- Job: draws and pushes titrant in the glass cylinder of a 10 mL dosing pump, and seals it both ways.
- Cylinder: honed bore 20.5 mm, with a small lead-in at its upper end.
- Rod above: M4 × 0.7 stud, 9.5 mm long, under a 10 mm flat shoulder that lies 13 mm above the piston's wet face.
- Motion: 32 mm stroke at 2 mm/s.
- Push: 165 N with the pump stalled at 4.2 bar. Pull: about 60 N.
- Friction: below about 26 N, from 10 to 30 °C.
- Liquids: acids and alkalis to 1 mol/L; ethanol for cleaning. No moving elastomer may touch them.
- Quantity: 2,000 a year.

With no moving rubber allowed in the liquid, the piston itself must seal. PTFE bears the liquids and slides on glass. It is turned from rod, which suits the thin lip and this volume.

A groove 1.6 mm wide and 2.5 mm deep, cut from the dry side, leaves a lip 1 mm thick. A 2 mm O-ring squeezed into it pushes the lip out. The lip is 20.54 mm across and bears on the glass over only 1.5 mm, to limit friction.

PTFE grows a good deal between 20 and 30 °C. The solid crown therefore tapers away from the glass, with 0.15 mm a side at the wet face and 0.04 mm at the groove's floor.

A 12 mm hub carries the rod's shoulder. At stall, 165 N on 66 mm² is 2.5 MPa. The M4 thread is tapped 10.5 mm deep, so the stud does not bottom, and 1.4 mm of solid PTFE remains below the drilled hole if its bottom is flat, as drawn. At full depth the point of a common 118° drill would go 1.0 mm further and leave only 0.4 mm. The drill's tip therefore stops at 11.6 mm, and a 3.3 mm flat-ended cutter squares the bottom at that depth.

CAD program (CadQuery, mm):

```python
"""Piston."""

import cadquery as cq

TIGHT = 0.04
BORE = 20.5
PISTON_H = 13
HUB_D = 12
LIP_H = 4.2
LIP_D = 17
LIP_GROOVE = 1.587
LIP_DEEP = 2.5
LIP_Z = LIP_H - LIP_DEEP + 1  # the O-ring's level, from which the lip bears on the glass
PISTON = [(BORE / 2 - 0.15, 0), *[((BORE + TIGHT) / 2, z) for z in (LIP_Z, LIP_H)], (HUB_D / 2, LIP_H), (HUB_D / 2, PISTON_H)]  # its solid crown has room to grow when warm
STUD_D = 4
STUD_L = 9.5
STUD_PITCH = 0.7
STUD_TAP, STUD_DRILL = STUD_L + 1.5 * STUD_PITCH, STUD_L + 3 * STUD_PITCH


# an O-ring in this groove, on the dry side, presses the lip on the glass
groove = (
    cq.Workplane("XY", origin=(0, 0, LIP_H))
    .circle((LIP_D + LIP_GROOVE) / 2)
    .circle((LIP_D - LIP_GROOVE) / 2)
    .extrude(-LIP_DEEP)
)

piston = (
    cq.Workplane("XZ")
    .polyline([(0, 0), *PISTON, (0, PISTON_H)])
    .close()
    .revolve(360, (0, 0), (0, 1))
    .cut(groove)
    .faces(">Z")
    .workplane()
    .hole(STUD_D, STUD_TAP)
    .faces(">Z")
    .workplane()
    .hole(STUD_D - STUD_PITCH, STUD_DRILL)
)

result = piston
```
